The fixed core of a small outrunner motor joins its stator and bearings to a drone's arm; 4,800 a year, in open air and dust. Heights count from the arm's face: four M3 screws come up from it on a 16 mm circle and enter 3 mm, the stator (22 mm across, 7 mm high, bore 10.64 mm) starts at 6.1 mm with windings reaching down to 4.6 mm, and two 4 × 9 × 4 mm bearings have their outer faces at 2.6 and 13.6 mm. The rotor pulls upward with 15.5 N through the lower bearing, the stator reacts 0.21 N m, its leads must get out at the bottom, and the foot may be 27 mm across.

Both bearing seats must share one axis, so this is a turned part, in aluminium 7075-T6 for the threads and the thin tube. The 8.99 mm seats open at opposite ends and leave a 3 mm land, 7.8 mm in bore, between them. The lower bearing pushes up against that land, so the rotor's 15.5 N goes into solid metal.

Outside, a 12.2 mm shoulder ends at 6.1 mm and carries the stator. Above it the tube is 10.6 mm across, with 0.8 mm of wall round the upper bearing. The stator is glued on, and 0.21 N m over 7 mm of tube shears the glue at about 0.17 MPa.

The foot is 22.5 mm across and 3 mm thick, tapped right through for the full screw length. Four scallops of 5 mm radius are milled between the threads. They lighten it, and the leads leave through one.

The part in build123d (millimetres):

```python
"""Motor base."""

import math
from build123d import *

MOTOR_PCD = 16
FOOT_D = 22.5
FOOT_T = 3
SCALLOP_R = 5
SCALLOP_AT = 12.3
SHOULDER_D, TUBE_D, TUBE_TOP, LAND_D = 12.2, 10.6, 13.6, 7.8
BEARING_OD = 9
BEARING_W = 4
LOW_BEARING = 2.6
HIGH_BEARING = TUBE_TOP - BEARING_W
STATOR_Z = 6.1
BEARING_GRIP = 0.01
UP = (Align.CENTER, Align.CENTER, Align.MIN)


def ring_of(count, diameter, first=0):
    return [(diameter / 2 * math.cos(a), diameter / 2 * math.sin(a)) for a in (math.radians(first + 360 * k / count) for k in range(count))]


def section(points):
    """A half section (radius, height), to revolve about z."""
    with BuildSketch(Plane.XZ) as sketch:
        with BuildLine():
            Polyline(points, close=True)
        make_face()
    return sketch.sketch


MOTOR_HOLES = ring_of(4, MOTOR_PCD, 45)


def base_section():
    seat, land, lead = (BEARING_OD - BEARING_GRIP) / 2, LAND_D / 2, 0.3
    return [(seat + lead, 0), (FOOT_D / 2, 0), (FOOT_D / 2, FOOT_T), (SHOULDER_D / 2, FOOT_T), (SHOULDER_D / 2, STATOR_Z), (TUBE_D / 2, STATOR_Z), (TUBE_D / 2, TUBE_TOP - 0.2),
            (TUBE_D / 2 - 0.2, TUBE_TOP), (seat + lead, TUBE_TOP), (seat, TUBE_TOP - lead), (seat, HIGH_BEARING), (land, HIGH_BEARING), (land, LOW_BEARING + BEARING_W),
            (seat, LOW_BEARING + BEARING_W), (seat, lead)]


with BuildPart() as part:
    revolve(section(base_section()), Axis.Z)
    with PolarLocations(SCALLOP_AT, 4):
        Cylinder(SCALLOP_R, FOOT_T, align=UP, mode=Mode.SUBTRACT)  # the leads leave through one of them
    with Locations(*MOTOR_HOLES):
        Cylinder(1.5, FOOT_T, align=UP, mode=Mode.SUBTRACT)  # M3

result = part.part
```
